Please design the cover that closes the underside of a robot's base. The base has a round recess there, 166 mm across and 4.2 deep, with a 138 mm opening in its floor. Four M4 threads, 8 mm deep, lie in that floor on a 152 mm circle, at 45° to the base's edges. A rubber gasket between floor and cover is 0.5 mm thick when clamped.

The base stands on a flat steel pedestal, and nothing on the cover may touch it, or the robot would rock. The cover carries no load. It keeps out dust and splashed coolant and comes off for work on the plugs above it. 300 a year.

The recess leaves 4.2 - 0.5 = 3.7 mm for everything, screw heads included. A flat disc of 3 mm 5052 sheet uses 3 of that and stays 0.7 clear of the pedestal. A cap screw's 4 mm head would stand out of the recess, so the four holes are countersunk for flat M4 screws. The sink is 2.2 deep, which leaves a short straight hole below it.

The disc is 165 across, 1 mm less than the recess, so it drops in without fitting. It covers the 138 opening by 13.5 mm all round, enough for the gasket and the screw circle. Laser cutting gives the outline and holes, and the countersinks follow in a jig. Bare 5052 resists coolant well.

The part in build123d (millimetres):

```python
"""Base plate, drawn upside down: z = 0 lies against the gasket, and the countersunk face at z = 3 looks down at the pedestal."""

import math
from build123d import *

CLEAR = {2: 2.4, 3: 3.4, 4: 4.5, 5: 5.5, 6: 6.6, 8: 9, 12: 13.5}
CSK_HEAD = 2.24  # times the thread, ISO 10642
PLATE_D = 166
PLATE_T = 3
PLATE_PCD = 152


def ring(r, n, start=0):
    """n points on a circle."""
    return [(r * math.cos(a), r * math.sin(a)) for a in (math.radians(start + 360 * k / n) for k in range(n))]


def lathe(profile, plane=Plane.XY):
    """A body of revolution about the plane's normal, from corners (r, z) or (r, z, corner radius)."""
    with BuildPart() as body:
        with BuildSketch(Plane(plane.origin, plane.x_dir, -plane.y_dir)):
            add(outline(profile))
        revolve(axis=Axis(plane.origin, plane.z_dir))
    return body.part


def outline(corners):
    """A flat shape from corners (x, y) or (x, y, corner radius)."""
    area = sum(a[0] * b[1] - a[1] * b[0] for a, b in zip(corners, [*corners[1:], corners[0]]))
    with BuildSketch() as shape:
        Polygon(*[c[:2] for c in (corners if area > 0 else corners[::-1])], align=None)
        for x, y, radius in (c for c in corners if len(c) > 2):
            fillet(shape.vertices().sort_by_distance((x, y, 0))[0], radius)
    return shape.sketch


def tube(outer, inner, z0, z1, plane=Plane.XY):
    return lathe([(inner / 2, z0), (outer / 2, z0), (outer / 2, z1), (inner / 2, z1)], plane)


def sink(tool, plane, points):
    """Cuts a tool's shape at each point of a plane, in the part being built."""
    with Locations(plane):
        with Locations(*points):
            add(tool, mode=Mode.SUBTRACT)


def countersunk(plane, points, m, deep):
    top, hole = CSK_HEAD * m / 2, CLEAR[m] / 2
    sink(lathe([(0, 1), (top + 1, 1), (hole, hole - top), (hole, -deep), (0, -deep)]), plane, points)


def level(z, up=1):
    return Plane((0, 0, z), (1, 0, 0), (0, 0, up))


PLATE_SCREWS = ring(PLATE_PCD / 2, 4, 45)

with BuildPart() as plate:
    add(tube(PLATE_D - 1, 0, 0, PLATE_T))
    countersunk(level(PLATE_T), PLATE_SCREWS, 4, PLATE_T)

result = plate.part
```
